To set the length of the work, the operator of a tenoning machine winds each of its two stations along the bed with a crank. This is the screw. All distances are from the outer face of the bed's end wall.

- The wall is 25 mm thick, with a 30 mm hole.
- Outside it, two thrust bearings, 20 x 35 x 10 mm, sit in a block. The inner one starts at 1 mm and the outer one ends at 28 mm. A lock nut M20 x 1, 10 mm wide, holds them.
- The station's nut is Tr28 x 5. It works between 368 and 1270 mm inward.
- A rib closes the way at 1594 mm inward. Lower ribs come within 25 mm of the axis.
- The crank has a 14 mm square socket.
- A station weighs about 430 kg; at a friction of 0.15 it needs 630 N, either way.
- Dusty workshop, oiled by hand.
- 120 a year.

One bar carries thread, journal and square, so it is turned in C45 on a long lathe; the square is then milled and the screw blackened.

The 28 mm diameter runs through the wall to a shoulder 1 mm outside it, on which the inner bearing rests. From there the journal is 20 mm, with M20 x 1 from 27 to 41 mm, so the lock nut's face at 28 mm is already on full thread. Beyond that the end is 18 mm, and the nut slips over it. The last 16 mm carry the 14 mm square.

The thread runs out in a groove 22 mm in diameter, 32 to 42 mm inside the wall's outer face, and the screw ends 1475 mm inward. With the nut at 1270 mm, a 22 mm core buckles at π² x 210 000 x 11 500 / 1270² = 14.8 kN, far above 630 N. The inner end therefore needs no bearing.

The model, in build123d:

```python
"""Length screw."""

from functools import cache
from build123d import *

BED_L = 3200
LENGTH_D = 28
LENGTH_PITCH = 5
LENGTH_TIP_X = 125
LENGTH_JOURNAL, LENGTH_SQUARE, LENGTH_END, LENGTH_RELIEF = 20, 14, 60, (-42, -32)
BLOCK_L = 28
LENGTH_LOCK_THREAD = (BLOCK_L - 1, BLOCK_L + 13)  # M20 x 1
SQUARE_L = 16
TRAPEZOID_CLEAR = 0.25
STANDING = (Align.CENTER, Align.CENTER, Align.MIN)


def outline(plane, points):
    """A closed polygon on a plane; a third number rounds that corner."""
    with BuildSketch(plane) as sketch:
        with BuildLine():
            Polyline(*[p[:2] for p in points], close=True)
        make_face()
        for u, v, radius in (p for p in points if len(p) == 3):
            fillet(sketch.vertices().sort_by_distance((u, v, 0))[0], radius)
    return sketch.sketch


def turned(points, mode=Mode.ADD):
    """A profile of (diameter, z) points revolved about z."""
    revolve(outline(Plane.XZ, [(p[0] / 2, *p[1:]) for p in points]), Axis.Z, mode=mode)


def undercut(d, root, span):
    """(diameter, z) of the groove in which a thread or a grinding wheel runs out."""
    return [(d, span[0]), (root, span[0]), (root, span[1]), (d, span[1])]


def sleeve(outside, inside=None):
    """A turned piece from its outside and its bore, both listed upward."""
    turned([*outside, *reversed(inside or [(0, outside[0][1]), (0, outside[-1][1])])])


def flats(size, span, count):
    """Spanner flats on a round end: two, or four for a square."""
    with Locations((0, 0, span[0])):
        with PolarLocations(size, count):
            Box(size, 2 * size, span[1] - span[0], align=STANDING, mode=Mode.SUBTRACT)


def trapezoid_thread(d, pitch, tip, relief, lead_out=0):
    """(diameter, z) from a lead screw's tip to the end of its run-out groove, into which the thread may be chamfered."""
    root = d - pitch - 2 * TRAPEZOID_CLEAR - 0.5
    return [(root - 0.5, tip), (d, tip + (pitch + 1) / 2), (d, relief[0] - lead_out), *undercut(d, root, relief)[1:]]


LENGTH_SCREW = [*trapezoid_thread(LENGTH_D, LENGTH_PITCH, LENGTH_TIP_X - BED_L / 2, LENGTH_RELIEF), (LENGTH_D, 1), (LENGTH_JOURNAL, 1), (LENGTH_JOURNAL, LENGTH_LOCK_THREAD[1]),
                (LENGTH_JOURNAL - 2, LENGTH_LOCK_THREAD[1] + 1), (LENGTH_JOURNAL - 2, LENGTH_END - 1), (LENGTH_JOURNAL - 4, LENGTH_END)]


@cache
def make_length_screw():
    with BuildPart() as screw:
        sleeve(LENGTH_SCREW)
        flats(LENGTH_SQUARE, (LENGTH_END - SQUARE_L, LENGTH_END), 4)
    return screw.part


result = make_length_screw()
```
